A folding drone needs a black rear deck that also carries the upper half of both rear arm hinges. In mm, x rearward from midway between the front and rear hinges, z up from the ground:
- Frame rim: half width 26.8, tail at x 62.3; z 70.5 from x −43 to 3, 67.5 from 18 to 28, 73.8 behind 29.5.
- Hinge axes (41, ±36). The arm's knuckle has a 6.2 bore and its top at z 73.6; round the bore a ring, 9.2 across, rises to z 73.78, and a spring holds it against this part. The lower half of the post ends at z 66.3, and a 2 mm thread-forming screw rises through it to z 73.
- Frame sockets, 5.2 bore, at (55, ±22.9), open at z 73.8.
- A white cover fills the middle back to x 43.4: half width 24.4 at x −40, 21.2 at 8, 17 at 41.5 (corners rounded 7). Its edges need support. Its two tabs (y 4 to 9, top z 80.5) reach under this part to x 46.5.
- Warm air must escape near the tail.
- A grey horseshoe inset is glued on the outside. Its two pegs, 1.7 across, enter this part at (57, ±12).
- A landing puts 2,560 N·mm on one hinge, of which about 840 bends the upper half.
- Yearly need: 30,000.

Two hinge lugs and a visible skin in one piece call for moulding. I use black ABS with a 1.2 mm skin.

Each lug is an ear 2.2 mm thick at z 73.8. From it a 6 mm post drops 7.5 mm to meet the lower half, with a pilot for the screw. At the post's root, 840 N·mm over a section modulus of 21 mm³ gives 40 MPa, about where ABS yields. A hard landing may leave a small set, and this needs a test. In a sharp corner ABS may crack instead, so the root has a 0.4 mm radius. Stress still peaks there at about twice the 40 MPa, so the test must look for cracks too. The radius reaches 3.4 mm from the hinge axis and the knuckle's bore only 3.1 mm, so I ask the arm's designer for a 0.5 mm chamfer at the bore's top to clear it.

The ears must not twist the thin skin. Two hollow pegs, 4.9 mm across, enter the frame's sockets and are webbed to the flanks beside the ears. Two cross ribs, 1.1 mm thick, tie one side to the other.

Four gussets, also 1.1 mm, reach under the cover's edges at x 0 and 32. Nine slots, 1.3 mm wide, let the warm air out between the cross ribs.

CAD program (CadQuery, mm):

```python
"""Rear trim."""

import math
import cadquery as cq

WALL = 1.2
DRAFT, RIB_DRAFT = 1.0, 0.5
SLOPE = math.tan(math.radians(DRAFT))
COVE, ROOT_COVE = 0.6, 0.4  # inside radii between walls, and at the roots of ribs and bosses
GAP = 0.1
LEFT, RIGHT = -1, 1
SIDES = (LEFT, RIGHT)
HALF, TAIL, NOSE = 26.5, 62, -121.5
BELLY = 14
SPLIT = 53.5
RIM = 73.8
CROWN = BELLY + 70
TRIM_PEG = (55, 22.9)
TRIM_PEG_D = 5
SEAM = [(-140, 73), (-63, 73), (-53, 70.3), (-43.3, 67), (-42.9, 70.5), (3, 70.5), (18, 67.5), (28, 67.5), (29.5, RIM), (80, RIM)]
BRACKETS, BRACKET_T, BRACKET_Z = [(0, 19), (32, 15)], 1.1, 79.8  # under the cover's tongue: x and y of their tips, thickness, underside at the tip
CROWN_ROWS = [(-126, 74, 3), (-108, 78.3, 4.4), (-90, 81.3, 6), (-70, 83.3, 7), (-50, CROWN, 7), (-10, 83.8, 6), (30, 83.2, 6), (68, 81.3, 6)]  # x, height, fall at y = 42
FLANK = [(64, -0.15), (75, 0.05), (77.5, 0.9), (80, 2.7), (83, 6), (87, 11.5)]  # height, inset
TONGUE = [(-135, 45), (-43, 45), (-43, 26.6), (-40.5, 24.4), (8, 21.3, 200), (41.5, 17, 7), (44, 0, 60)]  # x, y, corner radius
INSET_PEGS = [(57, 12)]
TAIL_RIBS = [-12 + 3 * k for k in range(9)]
HINGE_X = 41
HINGE_Y = 36
KNUCKLE_H = 14.6
PLAY = 0.2
POST_D, EAR = 6, 2.2
POST_H = KNUCKLE_H / 2 + PLAY
EAR_PLAN = [(29.8, 26), (30, 46.8, 8), (51, 45.5, 3), (57, 26)]


def sided(points, side):
    return [(x, y * side, *rest) for x, y, *rest in points]


def both(points):
    return sided(points, LEFT) + sided(points, RIGHT)


def closed(half):
    """A symmetric outline from its right half, which ends on the middle plane."""
    return half + sided(half[-2::-1], LEFT)


def post(x, y, root, tip, d, draft=RIB_DRAFT):
    """A round boss or core pin, d across at its root and narrowing towards its tip."""
    h = abs(tip - root)
    at, way = cq.Vector(x, y, root), cq.Vector(0, 0, math.copysign(1, tip - root))
    if not draft:
        return cq.Solid.makeCylinder(d / 2, h, at, way)
    return cq.Solid.makeCone(d / 2, d / 2 - h * math.tan(math.radians(draft)), h, at, way)


def block(x0, x1, y0, y1, root, tip, draft=RIB_DRAFT):
    """A rectangular rib, narrowing towards its tip."""
    (x0, x1), (y0, y1) = sorted((x0, x1)), sorted((y0, y1))

    def ring(z, by):
        return [(x0 + by, y0 + by, z), (x1 - by, y0 + by, z), (x1 - by, y1 - by, z), (x0 + by, y1 - by, z)]

    low, high = ring(root, 0), ring(tip, abs(tip - root) * math.tan(math.radians(draft)))
    walls = [[low[k - 1], low[k], high[k], high[k - 1]] for k in range(4)]
    faces = [cq.Face.makeFromWires(cq.Wire.makePolygon(corners, close=True)) for corners in [low, high, *walls]]
    return cq.Solid.makeSolid(cq.Shell.makeShell(faces))


def rounded(points, root, tip, draft=0.0, inset=0.0):
    """A prism on an outline whose corners may have a radius."""
    plan = cq.Face.makeFromWires(cq.Wire.makePolygon([(*p[:2], root) for p in points], close=True))
    for x, y, radius in (p for p in points if len(p) > 2):
        corner = min(plan.Vertices(), key=lambda v: (v.Center() - cq.Vector(x, y, root)).Length)
        plan = plan.fillet2D(radius, [corner])
    outline = plan.outerWire()
    if inset:
        outline = outline.offset2D(-inset, "intersection")[0]
    return cq.Solid.extrudeLinear(outline, [], cq.Vector(0, 0, tip - root), draft)


def under(profile, floor=-20):
    """All that lies below a line in the side view."""
    outline = [*profile, (profile[-1][0], floor), (profile[0][0], floor)]
    return cq.Workplane("XZ").polyline(outline).close().extrude(120, both=True)


def inside_corners(part, where, bend=49.5):
    """The edges at which two faces meet in an inside corner of over bend degrees. where: picks them by their middle."""
    solid = part.findSolid()
    found = []
    for edge in solid.Edges():
        at = edge.positionAt(0.5)
        if not where(at):
            continue
        faces = edge.ancestors(solid, "Face").Faces()
        if len(faces) == 2:
            first, second = (face.normalAt(at).normalized() for face in faces)
            # a step out of one face and into the other stays in the material only at an inside corner
            if math.degrees(first.getAngle(second)) > bend and solid.isInside(at + (first - second) * 0.01):
                found.append(edge)
    return part.newObject(found)


def hinge_post(x, y, root):
    """Half of a hinge's post, hanging from its root, with a lead-in at its tip."""
    return cq.Workplane(obj=post(x, y, root, root - POST_H, POST_D)).faces("<Z").edges().chamfer(0.4)


def waistline(z, inset, tip, corner, shoulder, half, round_=5):
    """The plan of frame and lid: bowed nose, straight cheeks, a scoop for the motor of each folded rear arm, straight waist."""
    o, w, end = inset, half - inset, TAIL + half - HALF - inset
    tip, corner, shoulder = (tip + o, 0), (corner[0] + 0.7 * o, corner[1] - o), (shoulder[0] - 0.5 * o, shoulder[1] - o)
    scoop_end = (-54, w)
    scoop = (0.56 * shoulder[0] + 0.44 * scoop_end[0], 0.27 * shoulder[1] + 0.73 * w)
    bend = (end - 0.3 * round_, w - 0.3 * round_)
    p = lambda point, side: cq.Vector(point[0], point[1] * side, z)
    line, arc = cq.Edge.makeLine, cq.Edge.makeThreePointArc
    edges = [arc(p(corner, LEFT), p(tip, RIGHT), p(corner, RIGHT)), line(p((end, w - round_), LEFT), p((end, w - round_), RIGHT))]
    for s in SIDES:
        edges += [line(p(corner, s), p(shoulder, s)), arc(p(shoulder, s), p(scoop, s), p(scoop_end, s)),
                  line(p(scoop_end, s), p((end - round_, w), s)), arc(p((end - round_, w), s), p(bend, s), p((end, w - round_), s))]
    return cq.Wire.assembleEdges(edges)


NOSE_TOP = (NOSE, (-108, 38.5), (-75.8, 38.5))
HALF_TOP = HALF + (73 - SPLIT) * SLOPE


def lid(inset):
    """The skin that cover and trim share; with an inset, the room under it."""
    rings = []
    for k, (z, by) in enumerate(FLANK):
        (z0, by0), (z1, by1) = FLANK[max(k - 1, 0)], FLANK[min(k + 1, len(FLANK) - 1)]
        lean = math.atan2(by1 - by0, z1 - z0)
        rings.append(waistline(z - inset * math.sin(lean), by + inset * math.cos(lean), *NOSE_TOP, HALF_TOP, 3.5 + 0.5 * max(by, 0)))
    arches = []
    for x, z, fall in CROWN_ROWS:
        a, b = cq.Vector(x, -42, z - fall - inset), cq.Vector(x, 42, z - fall - inset)
        arch = cq.Edge.makeThreePointArc(a, cq.Vector(x, 0, z - inset), b)
        legs = cq.Wire.makePolygon([b, cq.Vector(x, 42, 55), cq.Vector(x, -42, 55), a])
        arches.append(cq.Wire.assembleEdges([arch, *legs.Edges()]))
    return cq.Workplane(obj=cq.Solid.makeLoft(rings, True)).intersect(cq.Solid.makeLoft(arches))


room = lid(WALL / 2)  # ribs and bosses end inside the skin
tongue = rounded(closed(TONGUE), 60, 90, inset=-GAP)
tongue_room = cq.Workplane(obj=tongue).cut(lid(WALL + GAP))  # the room of the cover's tongue in the trim, down to the brackets


def cover_bracket(x, tip, side):
    """A gusset on the trim's flank that carries the edge of the cover's tongue."""
    rib = block(x - BRACKET_T / 2, x + BRACKET_T / 2, tip * side, 30 * side, RIM + 0.5, 85, -RIB_DRAFT)
    below = (
        cq.Workplane("YZ", origin=(x, 0, 0))
        .polyline([((tip - 10) * side, BRACKET_Z + 10), ((tip + 20) * side, BRACKET_Z - 20), ((tip - 10) * side, BRACKET_Z - 20)])
        .close()
        .extrude(5, both=True)
    )
    return cq.Workplane(obj=rib).cut(below).intersect(room).cut(tongue_room)


trim = lid(0)
for side in SIDES:
    trim = trim.union(rounded(sided(EAR_PLAN, side), RIM, RIM + EAR, 12))
trim = trim.cut(lid(WALL)).cut(under(SEAM)).cut(tongue)
trim = inside_corners(trim, lambda at: at.z > RIM + EAR + 1, 20).fillet(COVE)  # under the crown's edge

trim = trim.union(room.intersect(block(47.8, 48.9, -30, 30, RIM + 0.5, 85, -RIB_DRAFT)))  # ties the two ears
x, y = TRIM_PEG
trim = trim.union(room.intersect(block(x - 1.3, x - 0.2, 1 - y, y - 1, RIM + 0.5, 85, -RIB_DRAFT)))  # ties the two pegs
trim = inside_corners(trim, lambda at: 47 < at.x < TRIM_PEG[0] + 1 and abs(at.y) < 26).fillet(ROOT_COVE)

for side in SIDES:
    trim = trim.union(hinge_post(HINGE_X, HINGE_Y * side, RIM))
trim = inside_corners(trim, lambda at: abs(at.z - RIM) < GAP and abs(at.y) > HINGE_Y - POST_D).fillet(ROOT_COVE)  # the posts' roots, which a 0.5 chamfer on the knuckle's bore clears

for side in SIDES:
    x, y = TRIM_PEG[0], TRIM_PEG[1] * side  # a hollow peg, webbed to the ear
    trim = trim.union(room.intersect(post(x, y, RIM - 4, 85, TRIM_PEG_D - 0.07, -RIB_DRAFT)))
    trim = trim.union(room.intersect(block(x - 1, x + 1, y, 30 * side, RIM, 85, -RIB_DRAFT)))
    trim = trim.union(room.intersect(block(EAR_PLAN[0][0] - 4, EAR_PLAN[0][0] + 4, 24.4 * side, 30 * side, RIM, 85, -RIB_DRAFT)))  # backs the ear's front root
    trim = trim.cut(post(x, y, RIM - 4, RIM + 3.5, TRIM_PEG_D - 2.4))
    trim = trim.cut(post(HINGE_X, HINGE_Y * side, RIM - POST_H, RIM + 0.4, 1.65))

for x, tip in BRACKETS:
    for side in SIDES:
        trim = trim.union(cover_bracket(x, tip, side))
for y in TAIL_RIBS:
    trim = trim.cut(block(50.3, 53, y - 0.7, y + 0.7, 87, 78))
for x, y in both(INSET_PEGS):
    trim = trim.cut(post(x, y, 77, 86, 1.9, 0))

result = trim
```
